This part holds the four motors of a racing quadcopter in one plane and carries everything else. 20,000 a year.

Datum: craft centre, x to the tail. Positions are mirrored about y = 0.
- Motors, 28 mm across, at (±74.25,74.25), each lifting up to 7.5 N. M3 holes on crossed 16 and 19 mm diagonals, the 16 mm one 45° anticlockwise from the outward radius at all four, seen from above.
- Motor screws, 6, 8 or 10 mm long, come from below through 1 mm of guard and need 3 mm in the motor.
- M2 screws: speed controllers (-70,11), (-50,11), (21.2,27.6), (37.8,16.4); circuit board (-29,10.5), (10,10.5); walls (-25.8,18), (7.5,20.7); lamp (-79.5,13); brace (-71.5,0); bridge (-44,22.5); tail (46.5,15.5), (46.5,9).
- Radio units reached from below: x -28 to 7, 11 mm wide; their wires spread to y = 12 at x = -16.
- Nose brace, 13 mm wide, passes at x = -84.4; the radius at its foot reaches back to x = -82.7 at the plate's underside.
- Tail light's plug passes down near (43,0).

All the interfaces lie in one plane, so this is a flat plate, routed from phenolic laminate, which is cheap and insulates the electronics above it.

An M3 x 8 screw less 1 mm of guard and 3 mm of thread leaves 4 mm for the plate. The highest stress comes at the craft's centre, beside the opening for the radio units, where 22 mm of width is left. Two motors 74 mm away give 2 x 7.5 x 74 / (22 x 4² / 6) = 19 MPa there. The laminate bears about 50, and the margin is for crashes.

Each arm ends in a pad of 14.7 mm radius, just wider than the motor. The rear arm's edge runs straight from its root, which keeps 4 mm, two screw diameters, between the centre of the speed controller's hole and the edge. The front edge also stays 4 mm ahead of the lamp's screws and is set back between them for the brace.

A hatch up to 26 mm wide opens to the radio units. Two 21 x 13 mm windows save weight, and the rear one passes the tail light's plug. Outline corners inside the motor circle are rounded to 5 mm.

CAD program (FreeCAD, mm):

```python
"""Bottom plate."""

import FreeCAD as App
import Part
from FreeCAD import Vector
from math import cos, hypot, radians, sin

SIDES = (-1, 1)


def polar(radius, angle):
    return radius * cos(radians(angle)), radius * sin(radians(angle))


def pairs(*points):
    """Each point, and its twin on the other side of the centre line."""
    return [(x, side * y) for x, y in points for side in SIDES]


def both_halves(points):
    return [*points, *[(x, -y) for x, y in reversed(points)]]


def shifted(points, dx):
    return [(x + dx, y) for x, y in points]


def frame(x, y, angle):
    return App.Placement(Vector(x, y, 0), App.Rotation(Vector(0, 0, 1), angle))


def placed(location, point):
    """A point of a turned frame, in the plate's plane."""
    moved = location.multVec(Vector(*point, 0))
    return moved.x, moved.y


CLEAR = 2.2
EDGE = 4  # 2 d, from a screw's centre to a plate's edge
PLATE = 4
DIAGONAL = 210
ARMS = [frame(*polar(DIAGONAL / 2, angle), angle) for angle in (225, 45, 315, 135)]  # the first two turn clockwise
MOTOR_HOLES = [polar(8, 45), polar(8, 225), polar(9.5, 135), polar(9.5, 315)]  # 16 x 19 cross of motors with a 22 mm stator, M3
PAD_R = 14.7
ESCS = [frame(x, side * y, side * angle) for x, y, angle, side in
        ((-60, 11, 90, -1), (29.5, 22, 56, 1), (29.5, 22, 56, -1), (-60, 11, 90, 1))]
ESC_POSTS = pairs((0, 10))
STANDOFFS = pairs((-29, 10.5), (10, 10.5))
WALL_BOSSES = [(-25.8, 18), (7.5, 20.7)]
HATCH = [(-35, 5.5), (-26, 6.5), (-21, 13), (3, 13), (7, 6.5), (19, 5.5)]  # to the receiver and overlay
LIGHTENING = [(-54, 0), (35, 0)]  # the rear window also passes the tail light's plug
NOSE_X = -85.5
LEG_SCREW_X = 14
LAMP_EARS = pairs((6, 13))
BRIDGE_X = -42.5
BRIDGE_SCREWS = pairs((-1.5, 22.5))
TAIL_X = 42
TAIL_EARS = pairs((4.5, 15.5))
LIGHT_SCREWS = pairs((4.5, 9))
POST_PLACES = [placed(esc, post) for esc in ESCS for post in ESC_POSTS]


def prism(points):
    corners = [Vector(x, y, 0) for x, y in points]
    return Part.Face(Part.makePolygon([*corners, corners[0]])).extrude(Vector(0, 0, PLATE))


def upright_edges(shape):
    return [e for e in shape.Edges if abs(e.Vertexes[0].Z - e.Vertexes[-1].Z) > PLATE / 2]


def cylinders(points, radius):
    return [Part.makeCylinder(radius, PLATE, Vector(x, y, 0)) for x, y in points]


front, rear = ARMS[3], ARMS[1]
tip = lambda arm, angle: placed(arm, polar(PAD_R, angle))
nose = LAMP_EARS[0][0] + NOSE_X - EDGE  # ahead of the lamp's ears; the nose brace sits between them
# The rear arm's edge runs straight from its root, so that it keeps 2 d from the speed controller's post
edge = [(-82.5, 7), (nose, 10), (nose, 18.3), (-77, 23), (-74, 34), (-76, 56), tip(front, 72), tip(front, -72), (-55.5, 76), (-48.5, 55),
        (-45, 29), (-34, 21.5), (14, 25), (46, 67), (52, 74), tip(rear, 72), tip(rear, -72), (73.5, 56), (65, 54), (55.5, 36), (57.3, 12)]

motors = [placed(arm, (0, 0)) for arm in ARMS]
motor_screws = [placed(arm, point) for arm in ARMS for point in MOTOR_HOLES]
screws = [*POST_PLACES, *STANDOFFS, (NOSE_X + LEG_SCREW_X, 0), *pairs(*WALL_BOSSES), *shifted(LAMP_EARS, NOSE_X),
          *shifted(BRIDGE_SCREWS, BRIDGE_X), *shifted([*TAIL_EARS, *LIGHT_SCREWS], TAIL_X)]

pads = cylinders(motors, PAD_R)
hatch = prism(both_halves(HATCH))
hatch = hatch.makeFillet(2.5, upright_edges(hatch))
windows = []
for x, y in LIGHTENING:
    window = Part.makeBox(21, 13, PLATE, Vector(x - 21 / 2, y - 13 / 2, 0))
    windows.append(window.makeFillet(3, upright_edges(window)))

plate = prism(both_halves(edge))
corners = [e for e in upright_edges(plate) if hypot(e.CenterOfMass.x, e.CenterOfMass.y) < DIAGONAL / 2]
plate = plate.makeFillet(5, corners).multiFuse(pads).removeSplitter()
plate = plate.cut([hatch, *windows])
plate = plate.cut([*cylinders(motors, 4), *cylinders(motor_screws, 1.7), *cylinders(screws, CLEAR / 2)])

result = plate.removeSplitter()
Part.show(result)
```
